In our drill-grinding head, follower pins on the turning spindle ride on a fixed face cam, which pushes the tool forward once per flute. Please design the cam.

Distances are from the spindle axis and the housing's front face. The 44.97 mm spindle passes through and, seen from the tool, turns anticlockwise. One, two, three, four or six pins run on a 63 mm circle for drills, or on a 54 mm circle for countersinks, which need a finer relief. Tips are 2.5 mm wide. With the cam square, it must clear pins parked 14.5 mm ahead.

The cam hinges on a 3 mm pin, 42.5 mm below and 4 mm ahead, in a fork 22.2 mm wide. An M6 screw 33.5 mm above tilts it from 0.7° back to 5° forward. The screw's 3 × 10 mm cross pin lies 5 mm ahead, and its end 3.5 mm further.

The drill relief must lead 0.53 to 3.2 mm per radian. One pin may press with 181 N, at 30 rpm, in abrasive dust. Yearly need: 500.

A sixfold range of lead cannot come from a fixed ramp, so the ramp sets a starting value and the tilt does the rest. On the outer track the relief climbs 1.6 mm in 110°, or 0.83 mm per radian. A quarter turn before the top, 5° of tilt adds 31.5 × tan 5° = 2.76, giving 3.6; 0.7° back leaves about 0.4.

Before the relief comes an approach of 2.4 mm in 45°. After the crest the track falls at once. With no top land, each pin hands over to the next, whatever their number. The inner track's relief is finer, 1.4 mm in 180°. The tracks meet midway between the pin circles.

The crest is 10 mm thick and clears parked pins by 3.5 mm. The 48 mm bore still clears the spindle at full tilt. A lug 22 mm wide steadies the hinge. At the top, an open slot lets the cam slide up onto the screw and its cross pin.

The tracks are milled in 16MnCr5, then case-hardened, because pins slide on them under 181 N in dust.

The model, in CadQuery:

```python
"""Cam.

Its origin is on the spindle axis, on the cam's rear face, which lies 1 mm ahead of the housing when the cam is square.
x points up and z forward, to the tool. Track angles run from the top the way the spindle turns.
"""

from math import cos, radians, sin
import cadquery as cq

FINE = 0.03
CAM_D = 70
CAM_SPLIT = 58.5
CAM_BORE = 48
CAM_T = 6
LIFT = 4
OUTER_TRACK = [(0, LIFT), (35, 0), (205, 0), (250, 2.4), (360, LIFT)]  # drills and taps
INNER_TRACK = [(0, LIFT), (35, 0), (60, 0), (180, 2.6), (360, LIFT)]  # finer, for countersinks
LUG_W = 22
LUG_END = 48
LUG_R = 3.2
HINGE_Z = -42.5
DOWEL_D = 3
CROSS_PIN_Z, CROSS_SLOT_L, EYE_SLOT_W, EYE_SLOT_END, EYE_SLOT_FLOOR = 4, 13.5, 6.4, 8.2, 30


def polar(r, angle, z):
    return cq.Vector(r * cos(radians(angle)), r * sin(radians(angle)), z)


def cam_plate():
    return (
        cq.Workplane()
        .circle(CAM_D / 2)
        .extrude(CAM_T)
        .moveTo(-LUG_END / 2, 0)
        .rect(LUG_END, LUG_W)
        .extrude(CAM_T)
        .edges("|Z")
        .edges(cq.selectors.BoxSelector((-LUG_END + 1, -LUG_W, 0), (0, LUG_W, CAM_T)))
        .fillet(LUG_R)
    )


def cam_track(track, d0, d1):
    """Helical ramps between two diameters."""
    ramps = cq.Workplane()
    for (a0, h0), (a1, h1) in zip(track, track[1:]):
        if h0 or h1:
            lines = [
                cq.Edge.makeSpline(
                    [polar(r, a0 + (a1 - a0) * t / 12, CAM_T + h0 + (h1 - h0) * t / 12) for t in range(13)]
                )
                for r in (d0 / 2 - 1, d1 / 2 + 1)
            ]
            top = cq.Face.makeRuledSurface(*lines)
            ramp = cq.Solid.extrudeLinear(top, cq.Vector(0, 0, -LIFT - 1))
            ramps = ramps.union(cq.Workplane(obj=ramp))
    ring = cq.Workplane().circle(d1 / 2).circle(d0 / 2).extrude(CAM_T + LIFT + 1)
    return ramps.intersect(ring)


tracks = cam_track(OUTER_TRACK, CAM_SPLIT, CAM_D).add(cam_track(INNER_TRACK, CAM_BORE, CAM_SPLIT))
bore = cq.Workplane().circle(CAM_BORE / 2).extrude(CAM_T)
hinge = (
    cq.Workplane("XZ", origin=(HINGE_Z, 0, CAM_T / 2))
    .circle((DOWEL_D + FINE) / 2)
    .extrude(LUG_W, both=True)
)
# open seat for the adjusting screw and its cross pin
seat = (
    cq.Workplane("YZ", origin=(EYE_SLOT_FLOOR, 0, 0))
    .slot2D(2 * EYE_SLOT_END, EYE_SLOT_W, 90)
    .extrude(6)
    .moveTo(0, CROSS_PIN_Z)
    .slot2D(CROSS_SLOT_L, DOWEL_D + 0.1)
    .extrude(6)
)

result = cam_plate().union(tracks).cut(bore).cut(hinge).cut(seat)
```
